- Joins a leg to the pelvis of a small walking toy and passes on the hip servo's turning, 40 degrees each way, with a stop just beyond.
- All heights from the floor, on the hip axis.
- Servo below: 20-tooth spline, 4.8 mm across, from 57.3 to 60.5, tapped M2 in its end.
- Pelvis above: flat underside at 61.7, deck 2 mm thick, centre hole 6.6 mm, four 2.2 mm holes at x ±4, y ±4 for 2 × 6 mm tapping screws.
- Leg around it: a round room 19.5 mm wide from 57.35 to 59.85, open to the front, then a roof with a 16.3 mm bore up to 61.4. Side walls stand about 10 mm from the axis.
- Loads: 3.1 N of body weight with 0.07 N m of tilt, 0.16 N m of torque, and a child's 70 N pull on the leg.
- The servo may take torque only.
- 100,000 a year, greased, indoors.

Weight and tilt must bypass the servo, so the hub gets a flange, 19.2 mm across and 2.2 thick, which runs between the leg's floor and roof with up to 0.15 mm at each face. The tilt becomes about 4 N at each edge. A 70 N pull shears the flange at its neck with 70 / (π × 16 × 2.2) = 0.6 MPa.

Acetal slides well on the leg's plastic and moulds a clean spline, so one moulding does it all. The 16 mm neck turns in the roof's bore, and a 6.4 mm spigot centres the pelvis. Its bore takes the head of the servo's screw. The four pelvis screws reach 4 mm into 1.6 mm holes. Four slots, 2 mm deep between them, keep the wall even.

A round-tipped lug points forward and meets the leg's side walls a little past 40 degrees. It is 1.6 mm thick, thinner than the flange, so it never rubs on floor or roof.

The model, in CadQuery:

```python
"""Hip hub."""

import math
import cadquery as cq

RUN = 0.15
PILOT = 1.6
CLEAR = 2.2
BOSS = 4
SINK = 4.2
SHORT = 5
LONG = 8
SPLINE_D = 4.8
SPLINE_ROOT = 4.2
SPLINE_H = 3.2
SPLINE_TEETH = 20
HUB_GAP = 0.2
HIP_SERVO_Z = 57.3
PELVIS_Z = 61.7
PELVIS_WALL = 1.3
HIP_NECK_R, HIP_FLANGE_R, HIP_FLANGE_Z, HIP_FLANGE_T, HIP_SPIGOT, HIP_SCREW_PITCH = 8, 9.6, HIP_SERVO_Z + HUB_GAP, 2.2, 6.4, 8
LUG_W = 4
HIP_LUG_R = 11.3


def spline(play=0.0):
    points = []
    for k in range(2 * SPLINE_TEETH):
        r = (SPLINE_ROOT if k % 2 else SPLINE_D) / 2 + play
        a = math.pi * k / SPLINE_TEETH
        points.append((r * math.cos(a), r * math.sin(a)))
    return cq.Workplane("XY").polyline(points).close()


def spline_socket():
    """What a hub leaves free for the servo's spline and its screw, in the servo's coordinates."""
    lead_r, lead_h = SPLINE_D / 2 + HUB_GAP + 0.2, HUB_GAP + 0.4
    return (
        spline(0.02).extrude(SPLINE_H)
        .union(cq.Workplane("XY").circle(CLEAR / 2).extrude(LONG))
        .union(cq.Workplane(obj=cq.Solid.makeCone(lead_r, lead_r - lead_h, lead_h)))  # lead-in
    )


PELVIS_FLOOR = PELVIS_Z + PELVIS_WALL
HIP_HUB_SEAT = HIP_SERVO_Z + SPLINE_H + 1.1

top = HIP_FLANGE_Z + HIP_FLANGE_T
hub = (
    cq.Workplane("XZ")
    .polyline([
        (0, HIP_FLANGE_Z), (HIP_FLANGE_R, HIP_FLANGE_Z), (HIP_FLANGE_R, top), (HIP_NECK_R, top), (HIP_NECK_R, PELVIS_Z),
        (HIP_SPIGOT / 2, PELVIS_Z), (HIP_SPIGOT / 2, PELVIS_FLOOR - 0.4), (HIP_SPIGOT / 2 - 0.3, PELVIS_FLOOR - 0.1),
        (SINK / 2, PELVIS_FLOOR - 0.1), (SINK / 2, HIP_HUB_SEAT), (0, HIP_HUB_SEAT),
    ])
    .close()
    .revolve(360, (0, 0, 0), (0, 1, 0))
)

# A lug with a round tip, from the axis toward -y; meets the leg's side walls
lug = (
    cq.Workplane("XY", origin=(0, 0, HIP_FLANGE_Z + 2 * RUN))
    .center(0, -HIP_LUG_R / 2)
    .slot2D(HIP_LUG_R + LUG_W, LUG_W, 90)
    .extrude(HIP_FLANGE_T - 4 * RUN)
)
hub = hub.union(lug).cut(spline_socket().translate((0, 0, HIP_SERVO_Z)))

screws = (
    cq.Workplane("XY", origin=(0, 0, PELVIS_Z))
    .rarray(HIP_SCREW_PITCH, HIP_SCREW_PITCH, 2, 2)
    .circle(PILOT / 2)
    .extrude(-SHORT)
)
cores = (  # cored to an even wall
    cq.Workplane("XY", origin=(0, 0, top))
    .polarArray((HIP_NECK_R + HIP_SPIGOT / 2) / 2, 0, 360, 4)
    .slot2D(BOSS, CLEAR, 90)
    .extrude(PELVIS_Z - top)
)
hub = hub.cut(screws).cut(cores)

result = hub
```
